- Function: roll control at the trailing edge of a drone's left wing, at 17 m/s.
- Datum: inner end of the hinge line, which is straight and 451 mm long. Its ends lie on the wing's top surface; midway the surface is 0.3 mm above it.
- The wing's trailing edge runs 42 mm behind the hinge at the inner end and 32 mm at the outer. The wing is 13 and 10 mm thick at the hinge.
- Travel: 20° up and down. The wing's edge below the hinge is square to the chord plane and stands 0.4 mm ahead of the hinge. The wing's cut-out runs 1 mm past both ends of the hinge line.
- Hinge tape: 15 mm wide and 0.1 mm thick, centred on the hinge. A counter strip in the gap sticks to wing and aileron down to 6 mm below the hinge.
- A control horn, a plate 2 mm thick, enters from below 85 mm from the datum. It reaches 22 mm aft, and its top lies 7 mm below the hinge. A rod pulls it 19 mm below the hinge.
- Hinge moment in flight: about 0.03 N m.
- Wet grass, sun and handling; 500 a year.

A moment of 0.03 N m on a short, fairly thick wedge asks little of the material's strength, and mass behind a hinge is unwelcome. So the aileron is solid moulded foam, parted through hinge edge and trailing edge.

Twist asks more. About 0.023 N m of the moment acts outboard of the horn, over 366 mm. With a torsion constant of about 5000 mm⁴ and a shear modulus of about 4 MPa for bead foam, the outer end would twist by 23 × 366 / (2 × 4 × 5000) = 0.21 rad, or 12°. The load eases as the foam yields, so about 8° of the 20° would be lost there. Bare foam is too soft for full roll control.

The aileron therefore has a skin of 0.05 mm white polyester film, stabilised against sunlight and bonded all round, front face and tape recess included. Round a mean section of about 250 mm² and 85 mm girth, this closed tube has a torsion constant of 4 × 250² × 0.05 / 85 = 147 mm⁴. With a shear modulus of about 1500 MPa for the film, and the foam's share, the outer end twists by 23 × 366 / (2 × (1500 × 147 + 4 × 5000)) = 0.0175 rad, or 1°. Film and adhesive add about 4 g. The film's edges lap on the front face, where they take about 0.15 mm of the 0.8 mm gap at the hinge. It goes on before tape and horn, and is slit at the horn's slot.

It hangs on tape along the top, which leaves no slot in the upper surface and spreads the load over the whole length. A recess keeps the tape from standing proud. Along the hinge it is 0.3 mm deep at the ends and about 0.6 mm midway; under the tape's rear edge it runs out to about 0.1 mm at the inner end, just the tape's thickness.

With the hinge on top, the lower front edge swings toward the wing as the aileron goes down. The front face therefore slopes back by 23°, 3° more than the travel, from a line 0.4 mm behind the hinge.

The horn gets a 2 mm slot from below, closed on top, so that about 4 to 6 mm of foam stays whole above it. The trailing edge is 3 mm thick, which the beads can fill and which survives handling.

The part in FreeCAD (millimetres):

```python
"""Aileron left, in the wing's coordinates. x: outward from the aeroplane's middle, y: aft from its nose, z: up from the wing's chord plane.
The inner end of the hinge line, the brief's datum, lies at (570, 451, 8.85)."""

import math
import FreeCAD as App
import Part
from FreeCAD import Vector

ALL = (-1500, 1500)
CAMBER = 0.02
DIHEDRAL = 0.8
EDGE = 3  # trailing edge that bead foam can fill
JOINT_X = 367
RIB = 3
JOINT_FOIL = (298, 503, 28)
OUTER_WING = [(JOINT_X + RIB, *JOINT_FOIL), (560, 304, 494, 24), (760, 313, 481, 21), (930, 325, 467, 18), (1060, 339, 455, 15), (1140, 354, 444, 11), (1180, 373, 434, 8), (1197, 397, 420, 4)]
AILERON_X, AILERON_Y = (570, 1020), (451, 427)  # ends of the hinge line
TAPE_SUNK = 0.3
TAPE_SLOPE = 7
AILERON_THROW = 20
HINGE_GAP, AILERON_BEVEL = 0.4, AILERON_THROW + 3
HORN_X = 85


def span(half, mid=0):
    return mid - half, mid + half


def slab(x, y, z):
    (x0, x1), (y0, y1), (z0, z1) = sorted(x), sorted(y), sorted(z)
    return Part.makeBox(x1 - x0, y1 - y0, z1 - z0, Vector(x0, y0, z0))


def row_at(rows, knots, s):
    """The row at s, on curves through the given rows that never overshoot them."""
    rates = [[(v - u) / (t1 - t0) for u, v in zip(a, b)] for a, b, t0, t1 in zip(rows, rows[1:], knots, knots[1:])]
    slopes = [rates[0], *([2 * p * q / (p + q) if p * q > 0 else 0 for p, q in zip(a, b)] for a, b in zip(rates, rates[1:])), rates[-1]]
    k = min(max(sum(t <= s for t in knots) - 1, 0), len(rows) - 2)
    h = knots[k + 1] - knots[k]
    t = (s - knots[k]) / h
    return [(1 + 2 * t) * (1 - t) ** 2 * a + t * (1 - t) ** 2 * h * p + t * t * (3 - 2 * t) * b + t * t * (t - 1) * h * q
            for a, b, p, q in zip(rows[k], rows[k + 1], slopes[k], slopes[k + 1])]


def station(rows, at):
    return row_at(rows, [r[0] for r in rows], at)


def faired(rows, count):
    """Rows that lie closer toward both ends, where the outline turns most."""
    knots = [0]
    for a, b in zip(rows, rows[1:]):
        knots.append(knots[-1] + math.hypot(b[0] - a[0], max(abs(v - u) for u, v in zip(a[1:4], b[1:4]))))
    return [row_at(rows, knots, knots[-1] * (1 - math.cos(math.pi * k / (count - 1))) / 2) for k in range(count)]


def foil_height(s, chord, thick, camber, side):
    """NACA four-digit section with a blunt trailing edge."""
    half = 5 * thick * (0.2969 * s ** 0.5 - 0.126 * s - 0.3516 * s ** 2 + 0.2843 * s ** 3 - 0.1036 * s ** 4) + EDGE / 2 * s * s
    return camber * chord * (s * (0.8 - s) / 0.16 if s < 0.4 else (1 - s) * (s + 0.2) / 0.36) + side * half


def foil(at, nose, tail, thick, lean=0):
    points = []
    for k in range(-12, 13):
        s = 1 - math.cos(k * math.pi / 24)
        y, h = nose + s * (tail - nose), foil_height(s, tail - nose, thick, CAMBER, math.copysign(1, k))
        points.append(Vector(at + h * math.tan(math.radians(lean)), y, h))
    curve = Part.BSplineCurve()
    curve.interpolate(Points=points, Parameters=[float(k) for k in range(25)])
    return Part.Wire([curve.toShape(), Part.LineSegment(points[-1], points[0]).toShape()])


def wing_top(x, y):
    _, nose, tail, thick = station(OUTER_WING, x)
    return Vector(x, y, foil_height((y - nose) / (tail - nose), tail - nose, thick, CAMBER, 1))


HINGE_ENDS = [wing_top(x, y) for x, y in zip(AILERON_X, AILERON_Y)]
HINGE_WAY = HINGE_ENDS[1] - HINGE_ENDS[0]
HINGE_UP = HINGE_WAY.cross(Vector(0, 1, 0))
HINGE = App.Placement(HINGE_ENDS[0], App.Rotation(HINGE_WAY, HINGE_UP.cross(HINGE_WAY), HINGE_UP, "ZXY"))
TAPE = HINGE * App.Placement(Vector(0, 0, 0), App.Rotation(Vector(1, 0, 0), -TAPE_SLOPE))


def wing_skin():
    return Part.makeLoft([foil(*r, lean=DIHEDRAL) for r in faired(OUTER_WING, 22)], True, False, False, 8)


def make_aileron_left():
    """The foam alone; a skin of 0.05 polyester film, bonded on all round, stiffens it against twist."""
    bevel = HINGE_GAP + 30 * math.tan(math.radians(AILERON_BEVEL))
    outline = [(HINGE_GAP, 5), (HINGE_GAP, 0), (bevel, -30), (80, -30), (80, 5), (HINGE_GAP, 5)]
    profile = Part.Face(Part.makePolygon([Vector(0, y, z) for y, z in outline]))
    room = profile.extrude(Vector(HINGE_WAY.Length, 0, 0))
    horn_slot = slab(span(1, HORN_X), (0, 22), (-30, -7))
    tape = slab(ALL, span(8), (-TAPE_SUNK, 3))

    part = wing_skin().common(room.transformed(HINGE.toMatrix()))
    part = part.cut(horn_slot.transformed(HINGE.toMatrix()))
    return part.cut(tape.transformed(TAPE.toMatrix()))


result = make_aileron_left()
Part.show(result)
```
